Four of these links close the two jaws of a vegetable-cutting hand. An air cylinder moves a cross pin along the hand's axis, and each link passes that motion to a jaw.
- Pins at both ends: 11.95 mm bronze, parallel.
- With the jaws closed, the cross pin lies on the axis, 146 mm above the jaws' pivot; the jaw's pin lies 72 mm aside of that pivot, level with it.
- The cylinder pulls 1,050 N to close and pushes 1,170 N to open, shared by four links.
- Jaws swing 37°.
- Room along the pins: 5.6 mm between neighbours.
- Wet with plant juice, washed daily, no lubrication plan.
- 48 a year.

The pins' places fix the length: √(72² + 146²) = 162.8 mm between holes. Everything else is a flat bar, so it is laser-cut from 4.76 mm stainless sheet, which stands the juice and the washing. That thickness leaves 0.8 mm of play between the neighbours.

The largest load comes as the jaws start to open: 1,170 / 4 / 0.897 = 326 N in each link. With a width of 26 mm, 7 mm remains on each side of a hole, and the stress is 326 / (14 × 4.76) = 5 MPa. Closing presses on the link, but buckling would take over 16 kN. So the width serves the holes' edges and the wear, not strength.

A laser's edge is too rough for a pin to turn in. Both holes are therefore drilled and reamed to 12 mm, and the bronze pins run directly in the steel at about 6 MPa.

The part in CadQuery (millimetres):

```python
"""Push rod."""

import math
import cadquery as cq

T5 = 4.76
CROSS_PIN_Z = 90
PIVOT_Z = 236
JAW_CRANK = 72
PIN_D = 12
LINK_WIDE = 26
ROD_LONG = math.hypot(JAW_CRANK, PIVOT_Z - CROSS_PIN_Z)


def make_push_rod():
    return (
        cq.Workplane("XY")
        .center(ROD_LONG / 2, 0)
        .slot2D(ROD_LONG + LINK_WIDE, LINK_WIDE)
        .pushPoints([(-ROD_LONG / 2, 0), (ROD_LONG / 2, 0)])
        .circle(PIN_D / 2)
        .extrude(T5)
    )


result = make_push_rod()
```
